The lever of a gas ball valve turns the ball through this part, by 90 degrees and with up to 8 N m. It must not be able to fly out under 24 bar, even if someone removes the gland.

Distances run outward from the ball's centre, along the turning axis:
- **Ball:** slot 6.1 mm wide, floor at 11.3 mm. The sphere reaches 14.75 mm.
- **Body:** bore of 15.5 mm up to a shoulder at 17.5 mm, then a 12.2 mm hole. A PTFE washer 1 mm thick lies under the shoulder. The part can be put in from the ball's chamber.
- **Packing:** 12 mm inside, from 19 to 23 mm, with its gland up to 38 mm.
- **Lever:** 3 mm thick, underside at 39 mm. Its hole is 10.2 mm with two flats 6.2 mm apart, parallel to the ball's slot. A 2.5 mm spring washer and an M10 nut 8.4 mm high follow.

Gas from -40 to 200 °C; outdoors. 3,000 a year.

Safety against blow-out settles the shape. A 15 mm collar lies behind the body's 12.2 mm hole, so the stem can only go in from the chamber and stays there without its gland. On test the gas pushes it with 113 mm² x 2.4 MPa = 271 N. The collar is 1.5 mm thick and bears 271 / (π x 12 x 1.5) = 4.8 MPa in shear.

It is turned from cold-drawn 316 bar with a yield strength of at least 350 MPa: 316 as gas wets it, cold-drawn for the sake of the lever end. Its flats are milled.

- **Tang:** 6 mm thick and as wide as the collar. It ends at 11.5 mm, 0.2 mm off the slot's floor, so it doesn't press on the ball.
- **Shaft:** 12 mm through washer, packing and gland. The step at 39 mm carries the lever 1 mm clear of the gland.
- **Lever end:** 10 mm with flats 6 mm apart, parallel to the tang. This is the weakest section: 8,000 x 1.55 / 5³ = 99 MPa in shear, where 1.55 allows for the flats. 316 yields in shear at about 120 MPa cold but 85 MPa at 200 °C, so in soft bar this end misses the 8 N m when hot: it starts to yield at 8 x 85 / 99 = 6.9 N m. The cold-drawn bar yields in shear at 350 / √3 = 202 MPa cold. If heat takes the same share from it as from soft bar, 202 x 85 / 120 = 143 MPa are left at 200 °C, and this end holds up to 8 x 143 / 99 = 11.6 N m. A stiff, hot valve is still to be tested.
- **Thread:** M10 to 53 mm, just enough for the whole nut.

CAD program (OpenSCAD, mm):

```openscad
// Stem. It goes in from the chamber, and the body's shoulder holds its collar against blow-out, with or without the gland.
// Material: cold-drawn 316 bar, yield strength at least 350 MPa. In soft bar the lever end yields below 8 N m at 200 C.

$fn = 96;

STEM_M = 10;
BOX_D = 15;
COLLAR_D = 15;
COLLAR_T = 1.5;
THRUST_T = 1;
THRUST_X = 17.5;
COLLAR_X = THRUST_X - THRUST_T - COLLAR_T;
STEM_D = 12;
STEM_AF = 6;
STEM_END = 53;
TANG_W = 6;
TANG_X = 11.5;
LEVER_X = 39;

// Half section through (diameter, z) points, to revolve about z.
module section(points) {
    polygon([for (p = points) [p[0] / 2, p[1]]]);
}

// Boxes on both sides of a width across flats, from z up.
module flats(width, z) {
    for (side = [-1, 1])
        translate([side * (width + BOX_D) / 2, 0, z + STEM_END / 2])
            cube([BOX_D, BOX_D, STEM_END], center = true);
}

collar = COLLAR_X + COLLAR_T;

difference() {
    rotate_extrude()
        section([
            [0, TANG_X], [COLLAR_D - 0.8, TANG_X], [COLLAR_D, TANG_X + 0.4], [COLLAR_D, collar], [STEM_D, collar],
            [STEM_D, LEVER_X - 0.5], [STEM_D - 0.4, LEVER_X], [STEM_M, LEVER_X], [STEM_M, STEM_END - 1],
            [STEM_M - 2, STEM_END], [0, STEM_END]
        ]);
    flats(TANG_W, COLLAR_X - STEM_END);
    flats(STEM_AF, LEVER_X);
}
```
